Design the back tray of a wall-mounted electrical distribution board. Datum: middle of its back; x right, y up, z out.

- Space: 228 mm high between two cable channels, 450 mm wide.
- Device rail: its back lies at z = 9; four 3.5 mm screws from behind at x = ±52.5 and ±157.5, y = 12. At each end a hollow post, 12.5 x 24.5 mm with 2.2 mm walls and open towards the side, reaches back to z = 2.5; it lies between x = 164.5 and 177 on either side, with its middle at y = 12.
- Two bar carriers, 343 x 12.5 x 14 mm, at y = ±91.5, fronts at z = 55 (upper) and 65 (lower) between 0.8 mm kerbs. They must go in without tools.
- A terminal holder, for the supply neutral, screws on at x = 117 and 154, y = 90. Its back lies at z = 6.5, with a socket 6.65 mm wide and 3 mm deep round each screw.
- Wall: 4.2 mm screws into uneven masonry, hidden afterwards.
- Wires enter along top and bottom, are laid from the front and need tying down. End plates close those sides later.
- A cover is screwed to the rail's posts later. It needs a rebate, 1 mm wide and 2 mm deep, along the inner edge of each side wall.
- Load: a screwdriver's push of 100 N on the rail.
- Indoors, flame-retardant, and insulating without an earth.
- 50,000 a year.

The tray must insulate, hold many fixings at set heights and cost little to assemble, so it is one injection moulding in ABS V0. The floor is 2.5 mm and the walls 2 mm, with 1 degree of draft because the corner towers are 78 mm deep.

Top and bottom are open between the towers, so wires drop in from the front; grooves in the towers take the end plates. The side walls are scooped down to 44 mm.

Hollow pads carry the rail at z = 9. Each carrier end lies on ledges between two flanks, and a sprung tongue with a 1.4 mm catch holds it.

Three wells have slots of 16 x 4.6 mm, which forgive a badly drilled hole, and their rims take caps. Two more wells are closed by a 1 mm skin. Ten small bridges on the floor take cable ties; the way under each is cored from the back, which saves slides.

The model, in FreeCAD:

```python
"""Base."""

import FreeCAD as App
import Part
from FreeCAD import Vector
from math import cos, degrees, radians, sin, tan

DRAFT = 0.5
DEEP_DRAFT = 1
LEAD_IN = 10
SLIDE = 0.15  # play beside a part that slides
ROOT_R = 0.6
BASE_W, BASE_H, BASE_FLOOR, BASE_WALL, BASE_CORNER = 371, 227, 2.5, 2, 2.5  # width and height at the rim
TOWER_DEPTH, TOWER_X, TOWER_Y = 78, 162, 90.5
SIDE_DEPTH, SIDE_Y, SCOOP_R = 44, 81, 40
FLOOR_Y = 108  # the edge of the openings between the towers, at the towers' tops; with the draft the floor itself ends at 109.3
EDGE_LUGS = [(28, 3), (36, 0), (83, 3), (91, 0)]  # x and distance inward from FLOOR_Y; the end plates stand between them
LUG_L, LUG_T, LUG_H = 6, 1.2, 1.5
LAND_H, SIDE_LAND_X, SEAT_LAND_X, SEAT_LAND_Y = 0.5, 178, 153, (82, 101.5)  # raised lands of the floor, along the sides and under the carrier seats
REBATE_W, REBATE_DEPTH = 1, 2
RIB_T, RIB_BEND = 1.2, 0.9  # the towers' ribs, at their tops
GUIDE_X, GUIDE_Y, GUIDE_DEPTH, FIN_DEPTH = (161.5, 166), (99.2, 103.5), 75, 68  # end plate guides in the towers
GUIDE_STEP, GUIDE_STEP_DEPTH = 1.8, 58
WELL_D, WELL_BORE, WELL_DEPTH = 31, 27, 6.5
WELL_X, WELL_UPPER, WELL_LOWER = 138, 83.5, -79.5
SCREWED_WELLS = [(0, WELL_UPPER), (-WELL_X, WELL_LOWER), (WELL_X, WELL_LOWER)]
BLIND_WELLS = [(-WELL_X, WELL_UPPER), (WELL_X, WELL_UPPER)]
WELL_SLOT, WELL_SLOT_LEAN, WELL_SKIN, WELL_LEAD_IN = (16, 4.6), 60, 1, 0.4
BOSS_X, BOSS_Y, BOSS_D, BOSS_HOLE, BOSS_DEPTH = 173.5, 75.5, 8, 3.4, 7
SPIGOT_WALL, RAIL_PAD_D, RAIL_PAD_BORE, RAIL_PAD_HOLE = 1.6, 12, 8, 3.9
HOLDER_BOSS_D, HOLDER_SOCKET, HOLDER_PILOT = 6.5, 3, 2.3  # the bosses stand so deep in the supply neutral holder
SADDLE_L, SADDLE_W, SADDLE_H, SADDLE_WAY, SADDLE_DRAFT = 7, 4.4, 3.3, (3.6, 1.8), 5  # a bridge for a cable tie: its sizes, the way under it, and degrees
SADDLES = {"upper lamp": (-140, 104, 0), "switch": (-110, 97, 0), "entry": (-45, 97, 0), "neutral": (22, 100, -55), "circuit 4": (72, 101, -25), "side": (173, 49, -60),
           "lower lamp": (-125, -102, 0), "circuit 1": (-53, -101, 90), "circuit 2": (-10, -101, 80), "circuits 5 and 7": (92, -101, 70)}  # x, y and the wires' heading
CAP_WALL = 1
CAP_BARBS = (90, 210, 330)
CAP_BARB = 0.3
CAP_BARB_W = 4
CAP_BARB_H = 1.7
RAIL_Y, RAIL_FACE = 12, 24
RAIL_DEPTH = 15
RAIL_WALL = 2.2
RAIL_X = 164.5  # half the free length
RUNG_PITCH = 35
RUNGS = 10
RUNGS_X = [RUNG_PITCH * (k + 0.5) for k in range(RUNGS // 2)]
SCREWED_RUNGS = RUNGS_X[1::3]
RAIL_SCREWS = [(s * x, RAIL_Y) for s in (-1, 1) for x in SCREWED_RUNGS]
POST_W = 12.5
POST_H = 24.5
CARRIER_L, CARRIER_W, CARRIER_DEPTH, CARRIER_Y = 343, 12.5, 14, 91.5
CARRIER_FACE = {1: 55, -1: 65}  # upper, lower
SEAT_X, SEAT_L, CATCH_W, TONGUE_SLIT, TONGUE_L = CARRIER_L / 2 + 0.4, 7, 5.2, 2.2, 13.5
LEDGE_GAP = 9  # the ledges under the carrier are one with the flanks
CATCH_REACH, CATCH_PLAY, CATCH_LAND, CATCH_H = 1.4, 0.3, 0.8, 3
SUPPLY_HOLDER_AT, HOLDER_SCREW_X = (135.5, 90), 18.5
HOLDER_SCREWS = [(SUPPLY_HOLDER_AT[0] + s * HOLDER_SCREW_X, SUPPLY_HOLDER_AT[1]) for s in (-1, 1)]
TIE_T = 1
LEVEL_XY = App.Placement()
SIDE = App.Placement(Vector(0, 0, 0), App.Rotation(Vector(0, 1, 0), Vector(0, 0, 1), Vector(1, 0, 0)))  # sketches (y, z), runs along x
LEVEL = App.Placement(Vector(0, 0, 0), App.Rotation(Vector(0, 0, 1), Vector(1, 0, 0), Vector(0, 1, 0)))  # sketches (z, x), runs along y


def turned(point, angle):
    x, y, a = point[0], point[1], radians(angle)
    return (x * cos(a) - y * sin(a), x * sin(a) + y * cos(a), *point[2:])


def plus(point, by):
    return (point[0] + by[0], point[1] + by[1], *point[2:])


def span(size, middle=0):
    return (middle - size / 2, middle + size / 2)


def rect(x0, x1, y0, y1, r=0):
    return [(x0, y0, r), (x1, y0, r), (x1, y1, r), (x0, y1, r)]


def flipped(corners, sx=1, sy=1):
    return [(sx * c[0], sy * c[1], *c[2:]) for c in corners]


def both_sides(corners):
    """A half outline and its mirror image across x = 0."""
    return corners + flipped(corners, sx=-1)[::-1]


def both_ends(corners):
    """An outline and its mirror image across y = 0."""
    return [corners, flipped(corners, sy=-1)]


def around(corners):
    points = [Vector(c[0], c[1], 0) for c in corners]
    return list(zip(points[-1:] + points[:-1], points, points[1:] + points[:1], [c[2] if len(c) > 2 else 0 for c in corners]))


def rounded(before, corner, after, r):
    """Start, middle and end of the arc that rounds a corner."""
    if r <= 0:
        return [corner]
    a, b = (before - corner).normalize(), (after - corner).normalize()
    half = a.getAngle(b) / 2
    return [corner + a * (r / tan(half)), corner + (a + b).normalize() * (r / sin(half) - r), corner + b * (r / tan(half))]


def sketch(corners, z=0):
    """The edges of an outline, in order, at a height."""
    stations = [[p + Vector(0, 0, z) for p in rounded(*c)] for c in around(corners)]
    edges = []
    for here, there in zip(stations, stations[1:] + stations[:1]):
        if len(here) == 3:
            edges.append(Part.Arc(*here).toShape())
        if (there[0] - here[-1]).Length > 1e-6:
            edges.append(Part.LineSegment(here[-1], there[0]).toShape())
    return edges


def inset(corners, by):
    way = 1 if sum(a.cross(b).z for a, b, _, _ in around(corners)) > 0 else -1
    moved = []
    for before, corner, after, r in around(corners):
        a, b = (corner - before).normalize(), (after - corner).normalize()
        point = corner + Vector(-a.y - b.y, a.x + b.x, 0) * (way * by / (1 + a.dot(b)))
        moved.append((point.x, point.y, r and max(r - by * (1 if a.cross(b).z * way > 0 else -1), 0)))
    return moved


def strip(line, t, r):
    """The edge view of a strip of thickness t, bent along a middle line with inside radius r."""
    points = [Vector(p[0], p[1], 0) for p in line]
    ways = [(b - a).normalize() for a, b in zip(points, points[1:])]
    sides = {1: [], -1: []}
    for point, a, b in zip(points, ways[:1] + ways, ways + ways[-1:]):
        for side, corners in sides.items():
            at, turn = point + Vector(-a.y - b.y, a.x + b.x, 0) * (side * t / 2 / (1 + a.dot(b))), a.cross(b).z * side
            corners.append((at.x, at.y, 0 if abs(turn) < 1e-9 else r if turn > 0 else r + t))
    return sides[1] + sides[-1][::-1]


def prism(corners, start, end, draft=0):
    """Extrudes an outline along Z; with draft it narrows from start to end."""
    first = sketch(corners, start)
    face = Part.Face(Part.Wire(first))
    if not draft:
        return face.extrude(Vector(0, 0, end - start))
    last = sketch(inset(corners, abs(end - start) * tan(radians(draft))), end)
    faces = [face, Part.Face(Part.Wire(last))]
    for a, b in zip(first, last):
        a0, a1 = a.valueAt(a.FirstParameter), a.valueAt(a.LastParameter)
        b0, b1 = b.valueAt(b.FirstParameter), b.valueAt(b.LastParameter)
        if isinstance(a.Curve, Part.Circle):  # a rounded corner is part of a cone
            faces.append(Part.makeLine(a0, b0).revolve(a.Curve.Center, a.Curve.Axis, degrees(a.LastParameter - a.FirstParameter)))
        else:
            faces.append(Part.Face(Part.makePolygon([a0, a1, b1, b0, a0])))
    return Part.makeSolid(Part.makeShell(faces))


def pad(outlines, start, end, draft=0, on=LEVEL_XY):
    """Solids from an outline, or a list of them; with draft they narrow from start to end."""
    solids = [prism(corners, start, end, draft) for corners in (outlines if isinstance(outlines[0], list) else [outlines])]
    for solid in solids:
        solid.Placement = on
    return solids


def boss(points, d, start, end, draft=0):
    """A round pad along Z at each of the points; with draft it narrows from start to end."""
    length, way = abs(end - start), Vector(0, 0, 1 if end > start else -1)
    if draft:
        return [Part.makeCone(d / 2, d / 2 - length * tan(radians(draft)), length, Vector(x, y, start), way) for x, y in points]
    return [Part.makeCylinder(d / 2, length, Vector(x, y, start), way) for x, y in points]


def hollow(corners, start, end, draft=DRAFT, r=ROOT_R):
    """The room of a pocket whose floor is rounded into its walls."""
    room = prism(corners, start, end, draft)
    return room.makeFillet(r, [e for e in room.Edges if abs(e.CenterOfMass.z - end) < 1e-6])


def rooted_boss(points, d, floor, top):
    """Round pads along Z with draft, each rounded into the floor that it stands on."""
    root = [(d / 2 + 2 * ROOT_R, floor - ROOT_R), (d / 2 + 2 * ROOT_R, floor), (d / 2, floor, ROOT_R)]
    profile = Part.Face(Part.Wire(sketch([(0, floor - ROOT_R), *root, (d / 2 - (top - floor) * tan(radians(DEEP_DRAFT)), top), (0, top)])))
    profile.rotate(Vector(0, 0, 0), Vector(1, 0, 0), 90)
    post = profile.revolve(Vector(0, 0, 0), Vector(0, 0, 1), 360)
    return [post.translated(Vector(x, y, 0)) for x, y in points]


def catch_window(s):
    """The way from the back up to a carrier's catch, between the ledges, as it is at the catch"""
    return rect(SEAT_X - SEAT_L - BASE_WALL, SEAT_X, *span(LEDGE_GAP, s * CARRIER_Y))


def barb_windows():
    """The ways from the back into the wells' walls, where the caps' barbs catch"""
    window = rect(WELL_BORE / 2 - CAP_WALL, WELL_BORE / 2 + CAP_BARB + 0.2, *span(CAP_BARB_W + 1))
    return [[plus(turned(c, angle), at) for c in window] for at in SCREWED_WELLS for angle in CAP_BARBS]


def at_saddles(long, wide):
    return [[plus(turned(c, angle), (x, y)) for c in rect(*span(long), *span(wide))] for x, y, angle in SADDLES.values()]


def saddle_ways():
    """The way for a tie under each saddle, cored from the back"""
    return pad(at_saddles(SADDLE_WAY[0], SADDLE_W + TIE_T), 0, BASE_FLOOR + SADDLE_WAY[1], SADDLE_DRAFT)


BASE_LEAN = tan(radians(DEEP_DRAFT))
BASE_RIM = rect(*span(BASE_W), *span(BASE_H), BASE_CORNER)
BASE_INSIDE = rect(*span(BASE_W - 2 * BASE_WALL), *span(BASE_H - 2 * BASE_WALL), BASE_WALL)
SCOOP = both_sides([(SIDE_Y, SIDE_DEPTH), (TOWER_Y - 1.5, GUIDE_STEP_DEPTH, SCOOP_R), (TOWER_Y, TOWER_DEPTH + 1)])
GUIDE_WINDOW = rect(GUIDE_X[0] - GUIDE_STEP + RIB_T / 2, GUIDE_X[1] - RIB_T / 2, GUIDE_Y[0] + RIB_T / 2, GUIDE_Y[1] + BASE_WALL, ROOT_R)


def rib(outlines, top):
    """A rib of the base, from its outline at the top down to the floor."""
    return pad(outlines, top, BASE_FLOOR, -DRAFT)


def end_plate_guides(base):
    """In each tower a fin that turns into a J, the groove for an end plate. Below its step the J is wider, and cored from the back."""
    (leg, fin), (bottom, tip), wall = GUIDE_X, GUIDE_Y, BASE_H / 2 - BASE_WALL
    base = base.fuse(rib(both_ends(strip([(fin, wall), (fin, bottom), (leg, bottom), (leg, tip)], RIB_T, RIB_BEND)), GUIDE_DEPTH))
    base = base.fuse(rib(both_ends(rect(leg - RIB_T / 2 - GUIDE_STEP, fin, bottom - RIB_T / 2, tip, RIB_BEND)), GUIDE_STEP_DEPTH))
    base = base.cut(pad(both_ends(GUIDE_WINDOW), GUIDE_STEP_DEPTH - RIB_T, 0, -DRAFT))
    inside = prism(BASE_INSIDE, TOWER_DEPTH, BASE_FLOOR, DEEP_DRAFT)
    over_fins = pad(both_ends(rect(*span(2 * RIB_T, fin), tip, BASE_H)), GUIDE_DEPTH, FIN_DEPTH, DRAFT)
    return base.cut([over_fin.common(inside) for over_fin in over_fins])


def carrier_seat(base, s):
    """A back with two flanks beside the carrier and two ledges under it; its middle is a tongue with a catch."""
    middle, face, front = s * CARRIER_Y, CARRIER_FACE[s], SEAT_X - SEAT_L
    bed, back, flanks = face - CARRIER_DEPTH, SEAT_X + RIB_T / 2, span(CARRIER_W + RIB_T + 4 * SLIDE, middle)
    base = base.fuse(rib(strip([(front, flanks[0]), (back, flanks[0]), (back, flanks[1]), (front, flanks[1])], RIB_T, ROOT_R), face + CATCH_H))
    base = base.fuse(rib(rect(front + ROOT_R, back, *flanks), bed))
    base = base.cut(pad([rect(*span(3 * RIB_T, back), *span(TONGUE_SLIT, y)) for y in span(CATCH_W + TONGUE_SLIT + 2 * SLIDE, middle)], face + CATCH_H, face - TONGUE_L, DRAFT))
    catch = [(face + CATCH_PLAY, back), (face + CATCH_PLAY, SEAT_X - CATCH_REACH), (face + CATCH_LAND, SEAT_X - CATCH_REACH), (face + CATCH_H, back)]
    base = base.fuse(pad(catch, *span(CATCH_W - SLIDE, middle), on=LEVEL))
    return base.cut(pad(catch_window(s), face + CATCH_PLAY, 0, -DRAFT))


x, y, rail_back = BASE_W / 2, BASE_H / 2, RAIL_FACE - RAIL_DEPTH
rebate = App.Placement(Vector(x - TOWER_DEPTH * BASE_LEAN - REBATE_W, 0, 0), App.Rotation(Vector(0, 1, 0), Vector(BASE_LEAN, 0, 1), Vector(1, 0, -BASE_LEAN)))
land = [(SIDE_LAND_X, SEAT_LAND_Y[0]), (SEAT_LAND_X, SEAT_LAND_Y[0]), (SEAT_LAND_X, SEAT_LAND_Y[1]), (x - BASE_WALL, SEAT_LAND_Y[1])]
spigot = inset(rect(RAIL_X, RAIL_X + POST_W, *span(POST_H, RAIL_Y), RAIL_WALL + SPIGOT_WALL + ROOT_R), RAIL_WALL + SLIDE)
slot, wells, bosses = rect(*span(WELL_SLOT[0]), *span(WELL_SLOT[1]), WELL_SLOT[1] / 2), SCREWED_WELLS + BLIND_WELLS, [(BOSS_X, BOSS_Y), (BOSS_X, -BOSS_Y)]

base = prism(BASE_RIM, TOWER_DEPTH, 0, DEEP_DRAFT)
base = base.cut(hollow(BASE_INSIDE, TOWER_DEPTH, BASE_FLOOR, DEEP_DRAFT))
base = base.common(Part.makeBox(BASE_W, 2 * BASE_H, TOWER_DEPTH + 2, Vector(0, -BASE_H, -1)))  # one half, mirrored below
base = base.cut(pad(SCOOP, TOWER_X, x + 1, on=SIDE))
base = base.cut(pad(inset(SCOOP, -REBATE_DEPTH), 0, -BASE_WALL, on=rebate))  # for the cover
base = base.cut(pad(both_ends(rect(-TOWER_X, TOWER_X, FLOOR_Y, 2 * y)), TOWER_DEPTH, 0, DEEP_DRAFT))  # openings for the end plates
base = base.fuse(pad([lug for at, back in EDGE_LUGS for lug in both_ends(rect(*span(LUG_L, at), *span(LUG_T, FLOOR_Y - back)))], BASE_FLOOR, BASE_FLOOR + LUG_H, DEEP_DRAFT))
base = base.fuse(pad(land + flipped(land, sy=-1)[::-1], BASE_FLOOR, BASE_FLOOR + LAND_H))
base = end_plate_guides(base)
for s in CARRIER_FACE:
    base = carrier_seat(base, s)
base = base.fuse(rooted_boss(bosses, BOSS_D, BASE_FLOOR, BOSS_DEPTH))
base = base.cut(boss(bosses, BOSS_HOLE, BOSS_DEPTH, BASE_FLOOR, DEEP_DRAFT))
# spigot in the rail's post
base = base.fuse(pad(spigot, BASE_FLOOR, rail_back, DEEP_DRAFT))
base = base.cut(pad(inset(spigot, SPIGOT_WALL), rail_back, BASE_FLOOR, DEEP_DRAFT))
base = base.fuse(base.mirror(Vector(0, 0, 0), Vector(1, 0, 0))).removeSplitter()
base = base.fuse(rooted_boss(RAIL_SCREWS, RAIL_PAD_D, BASE_FLOOR, rail_back))  # hollow pads under the rail
base = base.cut(boss(RAIL_SCREWS, RAIL_PAD_BORE, 0, rail_back - BASE_FLOOR, DEEP_DRAFT))
base = base.cut(boss(RAIL_SCREWS, RAIL_PAD_HOLE, 0, rail_back))
base = base.fuse(rooted_boss(wells, WELL_D, BASE_FLOOR, WELL_DEPTH))
base = base.cut(boss(wells, WELL_BORE, WELL_DEPTH, BASE_FLOOR))
base = base.cut(boss(wells, WELL_BORE + WELL_LEAD_IN, WELL_DEPTH, BASE_FLOOR + CAP_BARB_H, LEAD_IN))
base = base.cut(pad(barb_windows(), 0, BASE_FLOOR + CAP_BARB_H, DEEP_DRAFT))
for group, skin in ((SCREWED_WELLS, 0), (BLIND_WELLS, WELL_SKIN)):
    base = base.cut(pad([[plus(turned(c, -WELL_SLOT_LEAN * at[0] / WELL_X), at) for c in slot] for at in group], BASE_FLOOR, skin))
base = base.fuse(boss(HOLDER_SCREWS, HOLDER_BOSS_D, BASE_FLOOR, WELL_DEPTH + HOLDER_SOCKET, DEEP_DRAFT))  # under the supply neutral holder
base = base.cut(boss(HOLDER_SCREWS, HOLDER_PILOT, WELL_DEPTH + HOLDER_SOCKET, BASE_FLOOR / 2))
base = base.fuse(pad(at_saddles(SADDLE_L, SADDLE_W), BASE_FLOOR, BASE_FLOOR + SADDLE_H, SADDLE_DRAFT))  # tie saddles
base = base.cut(saddle_ways())

result = base.removeSplitter()
Part.show(result)
```
